Under the end of a robot's arm, a ball spline guides the vertical tool shaft. Design the body that holds the spline's fixed outer ring. Datum: shaft axis and the arm's underside.

The arm has a 62 mm bore and four holes for M5 screws from above on a 74 mm circle. The spline's ring is 58 mm in diameter and 17 mm high, with a 75 mm flange, 7 mm thick, at its lower end; the flange's upper face is 20 mm below the arm. Six M4 screws on 66 mm come up through it. They also hold a sleeve with a 75 mm flange, 8 mm thick, directly beneath. The spline's nut, 47 mm in diameter, turns inside and goes on up into the arm.

The tool pulls sideways with about 370 N, up to 335 mm below the arm. A stop pushes up on the sleeve with 4.1 kN. 150 a year, visible from below.

Shaft alignment depends on two diameters being true to each other, the spigot in the arm and the bore for the spline's ring. That makes it a turned part: thick 6061-T6 tube, machined in two chuckings and painted outside.

The spigot is 5 mm long and 0.04 mm under the arm's 62 mm bore. Below it the body is 86 mm across and 35 mm high. From underneath, a 75 mm recess, 15 mm deep, takes both flanges, so the sleeve's flange ends flush with the body. Above that is the 58 mm seat, then a 50 mm bore, which clears the turning nut by 1.5 mm all round.

M5 threads come from the top and M4 threads from the recess. They lie on different circles and are turned 15° apart at the closest, so over 5 mm of metal remains between them. The M5 holes end about 2 mm above the recess. The stop's push goes straight up into the arm.

The model, in build123d:

```python
"""Quill housing."""

import math
from build123d import *

PITCH = {3: 0.5, 4: 0.7, 5: 0.8, 6: 1.0}
THREAD_DEPTH = {3: 9, 4: 12, 5: 14, 6: 15}
FIT = 0.04  # a pilot is so much under its H7 bore
LEAD_IN = 0.5
UP, DOWN = 1, -1
HANGING = (Align.CENTER, Align.CENTER, Align.MAX)


def ring(diameter, count, start=0):
    """Points on a bolt circle."""
    turns = [math.radians(start + 360 * k / count) for k in range(count)]
    return [(diameter / 2 * math.cos(t), diameter / 2 * math.sin(t)) for t in turns]


ARM_SPIGOT = 5
HOUSING_D, HOUSING_H = 86, 35
HOUSING_PILOT, HOUSING_BORE, HOUSING_BOLTS = 62, 50, ring(74, 4, 45)
SPLINE_RING, SPLINE_RING_H, SPLINE_FLANGE, SPLINE_FLANGE_H, SPLINE_BOLTS = 58, 17, 75, 7, ring(66, 6)
QUILL_SLEEVE_FLANGE_H = 8
SPLINE_Z = -HOUSING_H + QUILL_SLEEVE_FLANGE_H + SPLINE_FLANGE_H


def spots(points, z, way=UP):
    """Places on a level face that looks up or down."""
    return [Pos(x, y, z) * Rot(0 if way == UP else 180, 0, 0) for x, y in points]


def holes(places, diameter, depth):
    with Locations(*places):
        Cylinder(diameter / 2, depth, align=HANGING, mode=Mode.SUBTRACT)


def cones(places, diameter, depth, angle):
    with Locations(*[place * Pos(0, 0, -depth) for place in places]):
        Cone(0, diameter / 2, diameter / 2 / math.tan(math.radians(angle / 2)), align=HANGING, mode=Mode.SUBTRACT)


def tapped(places, size):
    """Blind threads, drilled three pitches deeper."""
    core, drilled = size - PITCH[size], THREAD_DEPTH[size] + 3 * PITCH[size]
    holes(places, core, drilled)
    cones(places, core, drilled, 118)
    holes(places, size, THREAD_DEPTH[size])


def half_section(outline):
    """A turned section from (diameter, z) corners; a third value is a chamfer, or a radius if negative."""
    outline = [p for p, q in zip(outline, outline[1:] + outline[:1]) if p[:2] != q[:2]]
    with BuildSketch(Plane.XZ) as section:
        Polygon(*[(p[0] / 2, p[1]) for p in outline], align=None)
        for d, z, edge in [p for p in outline if len(p) == 3]:
            corner = section.vertices().sort_by_distance((d / 2, z, 0))[0]
            chamfer(corner, edge) if edge > 0 else fillet(corner, -edge)
    return section.sketch


def housing_section():
    ring_top = SPLINE_Z + SPLINE_RING_H + LEAD_IN
    return half_section([
        (SPLINE_FLANGE, -HOUSING_H, LEAD_IN), (HOUSING_D, -HOUSING_H, 1), (HOUSING_D, 0, LEAD_IN), (HOUSING_PILOT - FIT, 0),
        (HOUSING_PILOT - FIT, ARM_SPIGOT, LEAD_IN), (HOUSING_BORE, ARM_SPIGOT), (HOUSING_BORE, ring_top),
        (SPLINE_RING, ring_top), (SPLINE_RING, SPLINE_Z, LEAD_IN), (SPLINE_FLANGE, SPLINE_Z)])


with BuildPart() as housing:
    revolve(housing_section(), Axis.Z)
    tapped(spots(HOUSING_BOLTS, 0), 5)
    tapped(spots(SPLINE_BOLTS, SPLINE_Z, DOWN), 4)

result = housing.part
```
